Sixteen cells stand in an earthed steel box, and their cans can be at up to 472 V to it. We need the insulation under the block and along both its long sides, with no gap that condensation could bridge. From the middle of the floor, the cans reach x = ±135 and y = ±155 mm, and their tops are about 152 mm up. Moulded caps on the end cells reach x = ±136.2, and steel beams begin at x = ±138.2. Straps round the block stand out to y = ±157.8. The box is 367 mm wide inside, but its upper ledges leave only 320 mm to get in. A thermal pad of 248 x 310 mm lies between cells and insulation, and up to 40 W must pass down into the floor. Temperatures run from -10 to +50 °C. Quantity: 100,000 a year.

Any joint in this insulation would be a path from a can to the housing, so I make it from one sheet. It is 0.5 mm flame-retardant polycarbonate film, cut on a steel-rule die, with both sides folded up hot.

The film has to insulate and still pass heat. If all 40 W went down through the pad's area, the film would cost 40 x 0.0005 / (0.2 x 0.077) = 1.3 K.

The floor part is 273.4 mm long. It ends 0.5 mm beyond the caps and 1.5 mm before the beams, so it lies flat. The sides rise 150 mm and stand 326.5 mm apart outside. That leaves about 5 mm to the straps on each side when the block is lowered in.

This is wider than the 320 mm between the ledges. Film this thin can be bowed by hand to pass them, and it springs flat on the floor.

CAD program (build123d, mm):

```python
"""Floor liner. One sheet under the cell block and up both its sides, so that no joint lies between the cans and the housing.
The film is bowed by hand to pass between the ledges, and springs flat on the floor."""

from build123d import *

CELL_T, CELL_W, CELL_H, ROW_CELLS, ROW_Y = 32, 148, 150, 8, 81
SPACER_GAP = 2
INSULATOR_T = 1.2
LINER_T = 0.5
LINER_LAP = 8
CELL_PITCH = CELL_T + SPACER_GAP
CELL_XS = [(k - (ROW_CELLS - 1) / 2) * CELL_PITCH for k in range(ROW_CELLS)]
STACK_X = CELL_XS[-1] + CELL_T / 2
END_PLATE_X = STACK_X + INSULATOR_T


def folded(plane, middle_line, t, length):
    """Bent sheet: its middle line lies in the plane, and it runs half the length to each side."""
    with BuildPart() as part:
        with BuildSketch(plane):
            with BuildLine():
                FilletPolyline(*middle_line, radius=1.5 * t)
            trace(line_width=t)
        extrude(amount=length / 2, both=True)
    return part.part


y, half = ROW_Y + CELL_W / 2 + LINER_LAP, LINER_T / 2

result = folded(Plane.YZ, [(-y, CELL_H), (-y, half), (y, half), (y, CELL_H)], LINER_T, 2 * END_PLATE_X + 1)
```
